- Purpose: carries a mains winding and insulates it from the steel leg that it slides onto.
- Datum: the leg's axis, and the yoke face at its root.
- Leg: 20 mm wide, 30 +- 0.25 mm high, 31 mm long, square-cornered. Its tip is ground flush with the resin that later surrounds everything; 2 mm of resin must cover the bobbin there. Quick epoxy between the bobbin's rear flange and the yoke holds it back during the pour.
- Neighbouring legs: their faces are 20 mm to each side of the axis.
- Winding: 12 layers of 46 turns, 0.566 mm over the enamel, building up 7.5 mm, plus 0.2 mm of tape. Both wire ends leave upwards at the leg's tip, 4 mm to each side of the middle.
- Stresses: winding tension; vacuum casting in epoxy; up to about 85 °C in use; a 1,500 V test to the leg.
- Yearly need: 3,000.

The part is a thin insulating tube with two flanges, needed in thousands, so it is injection moulded. Glass-filled nylon of V0 grade stays stiff under the wire and at 85 °C.

At 29 mm long it touches the yoke and stays 2 mm behind the ground face. The bore is 20.5 x 30.8 mm at its middle, which still clears the tallest stack. It widens by 0.25 mm toward both ends, as draft for two mould halves that meet inside.

With walls of 1.1 mm at the middle, about 1 mm at the ends, and flanges 7.7 mm high the bobbin is 38.1 mm wide, 0.95 mm clear of each neighbouring leg. The flanges thin from about 1.13 mm at the tube to 1.0 mm at the rim, again as draft. Between them are 26.7 mm for a layer that takes 26.0 mm. Rounded tube corners spare the wire.

Two slots 1.5 mm wide, open at the rim, let the wire ends out through the flange at the tip.

CAD program (build123d, mm):

```python
"""Bobbin. Z = 0 is the outer face of the flange at the leg's tip; Z runs along the leg's axis to the yoke face at 29, and Y points up."""

from build123d import *

LEG = 10  # outer leg and window; the centre leg is twice as wide
STACK = 30
LAYERS = 12
ENAMELLED_D = 0.566
BULGE = 1.1
BUILD = round(LAYERS * ENAMELLED_D * BULGE, 1)
WRAP_T = 0.2
BOBBIN_L, BOBBIN_WALL, LEG_PLAY, STACK_PLAY = 29, 1.1, 0.25, 0.4
FLANGE_DRAFT, BORE_DRAFT, BORE_FLARE = 1, 0.5, 0.25  # the bore widens toward both ends
FLANGE_H, FLANGE_RIM, FLANGE_ROOT = BUILD + WRAP_T, 1, 1.15
BORE_W, BORE_H = 2 * LEG + 2 * LEG_PLAY, STACK + 2 * STACK_PLAY
TUBE_W, TUBE_H = BORE_W + 2 * BOBBIN_WALL, BORE_H + 2 * BOBBIN_WALL
SLOT_W, LEAD_PITCH = 1.5, 8


def coil_outline(build, z=0):
    """The outline at that distance from the bobbin's tube."""
    with BuildSketch(Plane.XY.offset(z)) as outline:
        RectangleRounded(TUBE_W + 2 * build, TUBE_H + 2 * build, BOBBIN_WALL + build)
    return outline.sketch


def spool():
    """The bobbin's outside: a tube and two flanges, which taper for draft."""
    with BuildPart() as outside:
        extrude(coil_outline(0), BOBBIN_L / 2)
        extrude(coil_outline(FLANGE_H), FLANGE_RIM)
        extrude(coil_outline(FLANGE_H, FLANGE_RIM), FLANGE_ROOT - FLANGE_RIM, taper=90 - FLANGE_DRAFT)
        mirror(about=Plane.XY.offset(BOBBIN_L / 2))
    return outside.part


with BuildPart() as bobbin:
    add(spool())
    with BuildSketch():
        Rectangle(BORE_W + BORE_FLARE, BORE_H + BORE_FLARE)
    half_bore = extrude(amount=BOBBIN_L / 2, taper=BORE_DRAFT, mode=Mode.SUBTRACT)
    mirror(half_bore, Plane.XY.offset(BOBBIN_L / 2), mode=Mode.SUBTRACT)
    with Locations((0, TUBE_H / 2)), GridLocations(LEAD_PITCH, 0, 2, 1):  # lead slots
        Box(SLOT_W, FLANGE_H, FLANGE_ROOT, align=(Align.CENTER, Align.MIN, Align.MIN), mode=Mode.SUBTRACT)

result = bobbin.part
```
